The fascia closes a robotic mower's front below its upper housing; x runs rearward from the drive axle, y sideways, heights from the lawn. The housing's edge lies at height 144, from x -186 at y ±131 to x -102 at y ±166, behind it a wheel arch of 43 mm radius round x -88, height 125, needs lining, screw bosses face down at height 160 at (-153, ±34) and (-132, ±127), a sealed tub 220 mm wide starts at x -134, and the wheel drives' cases start at x -88, from y ±120 to ±166. A badge recess 84 mm wide breaks through the housing's front from its edge up to height 162, and needs closing behind. Two charging cups, 88 x 35 mm and 23 mm deep, sit at y ±96, height 144, each on two 5 mm sleeves 36 mm apart; a comb screws on at height 104 at x -160 and -146, y ±60 and ±120, and sensor arms at x -116 and -101, y ±147, bring in 106 N rearward at y 184, height 78; outdoors, 60,000 a year.

It faces the sun, so it is ASA, injection moulded as a trough with 3 mm walls and its floor at height 104. The screws that hold it go in from below, and none of them shows in front. Four hollow posts rise from the floor to the housing's bosses, with the screw heads inside.

The sensor arms load it hardest. A push at y 184 acts 37 mm outside two screws that are 15 mm apart: 106 × 37 / 15 = 260 N sideways on each. Their bosses stand in the floor, so a 3 mm web runs along each arch, and 2.5 mm ribs lead on to the posts.

Each charging cup backs onto an upright wall at x -166. Side cores form the sleeve holes there, since they run across the mould's opening. More side cores form the foot of each arch lining, which rises behind the housing's edge. The floor is cut away for the tub, with 3 mm to spare in front.

The part in FreeCAD (millimetres):

```python
"""Fascia."""

import math
import FreeCAD as App
import Part
from FreeCAD import Vector


def both(points):
    """Places on the right, and their twins on the left."""
    return [*points, *[(x, -y, *rest) for x, y, *rest in reversed(points)]]


def rect(x0, x1, y0, y1, r=0):
    """Corners of a rectangle, each with its radius."""
    return [(x0, y0, r), (x1, y0, r), (x1, y1, r), (x0, y1, r)]


def centred(x, y, length, width, r=0):
    return rect(x - length / 2, x + length / 2, y - width / 2, y + width / 2, r)


WALL = 3
THIN = 2.5
DRAFT = 1
RIB_DRAFT = 0.6
GAP = 0.3  # between covers
FAR = 500  # beyond every piece
PILOT = {2.9: 2.3, 3.5: 2.8, 4.2: 3.3}
CLEAR = {2.9: 3.2, 3.5: 3.9, 4.2: 4.6}
BOSS = {2.9: 6, 3.5: 7.2, 4.2: 8.6}
MEDIUM = 3.5
LARGE = 4.2
TURRET_D, WELL_D = 14, 9.4  # hollow post with a screw's head inside
RIM_Z, TUB_FRONT, TUB_SIDE = 172, -134, 110
CREASE_Z = 144
SKIRT_EDGE_Z = 168
FRONT_X = -186
BODY_FRONT = [(FRONT_X, 131, 8), (-102, 166, 45)]
ARCH_AT, ARCH_R = (-88, 125), 43  # round wheel arch
BEZEL_Y, BEZEL_W, BEZEL_H, BEZEL_X, BEZEL_DEPTH = 96, 88, 35, -189, 23
BADGE_W, BADGE_BACK = 84, (FRONT_X + 9, 0, 164)  # the recess, and the top of the wall behind it
FASCIA_SCREWS, FASCIA_SEAT_Z = both([(-153, 34), (-132, 127)]), 160
FASCIA_Z, CHEEK_LEAN, CHIN = 104, 7, [(-184, 122), (-171, 104)]
CONTACT_PITCH = 36
SLEEVE_D = 5
COMB_OVALS = both([(-153, 60), (-153, 120)])
COMB_SCREW_PITCH = 14
COMB_SCREWS = [(x + k * COMB_SCREW_PITCH / 2, y) for x, y in COMB_OVALS for k in (-1, 1)]
ARM_SCREWS = [(-101, 147), (-116, 147)]
ARCH_WEB, ARCH_WEB_END = (-130, 125.2), (-94.6, 128)  # wall that carries the arm: its front end, and x and height of its rear end
LINER_SUNK, LINER_LEAN, LINER_END = 4.6, 3, -93  # the wall that lines the wheel arch


def outline(points, inset=0, z=0):
    """Wire of a polygon of (x, y, corner radius) at height z, moved inward by inset."""
    corners = [(Vector(p[0], p[1], z), p[2] if len(p) > 2 else 0) for p in points]
    if sum(a.x * b.y - a.y * b.x for (a, _), (b, _) in zip(corners, corners[1:] + corners[:1])) < 0:
        corners.reverse()
    bends = []
    for k, (p, r) in enumerate(corners):
        come = (p - corners[k - 1][0]).normalize()
        go = (corners[(k + 1) % len(corners)][0] - p).normalize()
        left = Vector(-come.y - go.y, come.x + go.x, 0).normalize()
        half = math.atan2(come.cross(go).z, come.dot(go)) / 2
        side = math.copysign(1, half)
        p, r = p + left * (inset / math.cos(half)), r and max(r - side * inset, 0.4)
        reach = r * math.tan(abs(half))
        bends.append((p - come * reach, p + left * (side * r * (1 / math.cos(half) - 1)), p + go * reach))
    edges = []
    for (start, middle, end), (following, _, _) in zip(bends, bends[1:] + bends[:1]):
        if (end - start).Length > 1e-6:
            edges.append(Part.Arc(start, middle, end).toShape())
        if (following - end).Length > 1e-6:
            edges.append(Part.LineSegment(end, following).toShape())
    return Part.Wire(edges)


def taper(height, draft=DRAFT):
    return abs(height) * math.tan(math.radians(draft))


def prism(points, z0, z1, draft=DRAFT, inset=0):
    """A drafted extrusion: the outline stands at z0 and narrows toward z1."""
    return Part.makeLoft([outline(points, inset, z0), outline(points, inset + taper(z1 - z0, draft), z1)], True, True)


def across(points):
    """A side view, drawn straight across."""
    body = Part.Face(outline(points, 0, -FAR)).extrude(Vector(0, 0, 2 * FAR))
    return body.rotated(Vector(0, 0, 0), Vector(1, 0, 0), 90)


def post(at, d, z0, z1, draft=0):
    """A round post or hole: d across at z0, narrowing toward z1."""
    base, axis = Vector(at[0], at[1], z0), Vector(0, 0, math.copysign(1, z1 - z0))
    if draft:
        return Part.makeCone(d / 2, d / 2 - taper(z1 - z0, draft), abs(z1 - z0), base, axis)
    return Part.makeCylinder(d / 2, abs(z1 - z0), base, axis)


def bosses(places, screw, tip, root):
    return [post(p, BOSS[screw], tip, root, -RIB_DRAFT) for p in places]


def pilots(places, screw, mouth, end):
    return [post(p, PILOT[screw], mouth, end, RIB_DRAFT) for p in places]


def clearances(places, screw, z0, z1):
    return [post(p, CLEAR[screw], z0, z1) for p in places]


def rib(a, b, thick, root, tip, draft=RIB_DRAFT):
    """A straight drafted rib from a to b."""
    a, b = Vector(*a, 0), Vector(*b, 0)
    side = Vector(a.y - b.y, b.x - a.x, 0).normalize() * (thick / 2)
    return prism([(p.x, p.y) for p in (a - side, b - side, b + side, a + side)], root, tip, draft)


def trim(shape, a, b, toward=1, wall=0):
    """Takes off what lies above (toward=1) or below (-1) the slope through two points of a side view, and a wall's thickness more."""
    normal = Vector(a[1] - b[1], 0, b[0] - a[0]).normalize()
    if normal.z * toward < 0:
        normal = normal * -1
    front = Part.makeBox(2 * FAR, 2 * FAR, FAR, Vector(-FAR, -FAR, 0))
    front.Placement = App.Placement(Vector(a[0], 0, a[1]) - normal * wall, App.Rotation(Vector(0, 0, 1), normal))
    return shape.cut(front)


def arch(wall=0, foot=None):
    """The room in the wheel arch, right across. With foot, it runs straight down from its widest place, leaning so far forward."""
    (x, z), r = ARCH_AT, ARCH_R + wall
    return across([(x - r, z - r, r) if foot is None else (x - r - foot, z - r), (x - r, z + r, r), (FAR, z + r), (FAR, z - r)])


def bezel_plan(y=0):
    return centred(y, CREASE_Z, BEZEL_W, BEZEL_H, BEZEL_H / 2)


def bezel_openings():
    openings = []
    for y in (-BEZEL_Y, BEZEL_Y):
        body = Part.Face(outline(bezel_plan(y), -GAP, BEZEL_X - 1)).extrude(Vector(0, 0, BEZEL_DEPTH + 1))
        # x, y, z of the drawing become y, z, x
        openings.append(body.rotated(Vector(0, 0, 0), Vector(1, 1, 1), 120))
    return openings


CONTACT_SCREWS = [(s * BEZEL_Y + k * CONTACT_PITCH / 2, CREASE_Z) for s in (-1, 1) for k in (-1, 1)]
BULKHEAD_X = BEZEL_X + BEZEL_DEPTH
FASCIA_RIBS = [((BULKHEAD_X + 1.55, 74), (BULKHEAD_X + 1.55, 40), 124), ((BULKHEAD_X + 1.55, 40), (-158, 36.6), 124), ((-143.4, 121.3), (-137.6, 124.2), 117),
               ((-138.6, 70), (-138.6, 125), 119)]  # they carry a push on a sensor arm to the hollow posts
FASCIA_PLAN = both([*BODY_FRONT, (-60, BODY_FRONT[1][1])])


def fascia_form(wall):
    form = prism(FASCIA_PLAN, CREASE_Z - GAP, FASCIA_Z + wall, CHEEK_LEAN, wall)
    return trim(form, *CHIN, toward=-1, wall=wall)


def lined(wall, foot=None):
    """The fascia's form, sunk in both wheel arches; there it rises behind the upper housing to line them."""
    hollow = arch(wall, foot)
    liner = prism(FASCIA_PLAN, SKIRT_EDGE_Z + 1, FASCIA_Z + wall, LINER_LEAN, LINER_SUNK + wall).common(hollow)
    return fascia_form(wall).cut(hollow).fuse(liner).removeSplitter()


def fascia_shell():
    floor = FASCIA_Z + WALL
    room = lined(WALL, 2).cut(bosses(COMB_SCREWS, MEDIUM, floor + 10, FASCIA_Z))
    webs = [trim(rib((x, y), (ARCH_WEB_END[0], y), WALL, floor - 1, CREASE_Z - 2), (-112, CREASE_Z - 2), ARCH_WEB_END)
            for x, y in both([ARCH_WEB])]

    shell = lined(0).cut(room)
    shell = shell.cut([
        *bezel_openings(),
        across([(LINER_END, FASCIA_Z - 1), (LINER_END - 1.2, RIM_Z), (0, RIM_Z), (0, FASCIA_Z - 1)]),
        prism(rect(TUB_FRONT - 3, 0, -TUB_SIDE - 13, TUB_SIDE + 13, 14), FASCIA_Z - 1, CREASE_Z, -DRAFT),
    ])
    shell = shell.fuse([
        *webs,
        *[post(p, TURRET_D, FASCIA_SEAT_Z, FASCIA_Z, -DRAFT) for p in FASCIA_SCREWS],
        *bosses(both(ARM_SCREWS), MEDIUM, floor + 9, floor - 1),
        *[prism(centred(BULKHEAD_X + 1.55, y, 2.7, CONTACT_PITCH + 12), CREASE_Z + 8, floor - 1, -0.5) for y in (-BEZEL_Y, BEZEL_Y)],
        *[rib(a, b, THIN, floor - 1, top) for *ends, top in FASCIA_RIBS for a, b in (ends, [(x, -y) for x, y in ends])],
        prism(centred(*BADGE_BACK[:2], 2.2, BADGE_W + 6), BADGE_BACK[2], 114.6, -RIB_DRAFT),
    ]).removeSplitter()
    shell = shell.cut(prism(rect(FRONT_X - 8, FRONT_X + 7, -BADGE_W / 2, BADGE_W / 2), CREASE_Z, 131, 8))
    return shell.cut([
        *[post(p, WELL_D, FASCIA_SEAT_Z - WALL, FASCIA_Z, -DRAFT) for p in FASCIA_SCREWS],
        *clearances(FASCIA_SCREWS, LARGE, FASCIA_SEAT_Z - WALL, FASCIA_SEAT_Z),
        *pilots(COMB_SCREWS, MEDIUM, FASCIA_Z, floor + 8),
        *pilots(both(ARM_SCREWS), MEDIUM, FASCIA_Z, floor + 9),
    ])


def contact_holes():
    return [Part.makeCylinder((SLEEVE_D + 0.1) / 2, FAR + BULKHEAD_X + 6, Vector(BULKHEAD_X + 6, y, z), Vector(-1, 0, 0))
            for y, z in CONTACT_SCREWS]


fascia = fascia_shell().cut(contact_holes())

result = fascia.removeSplitter()
Part.show(result)
```
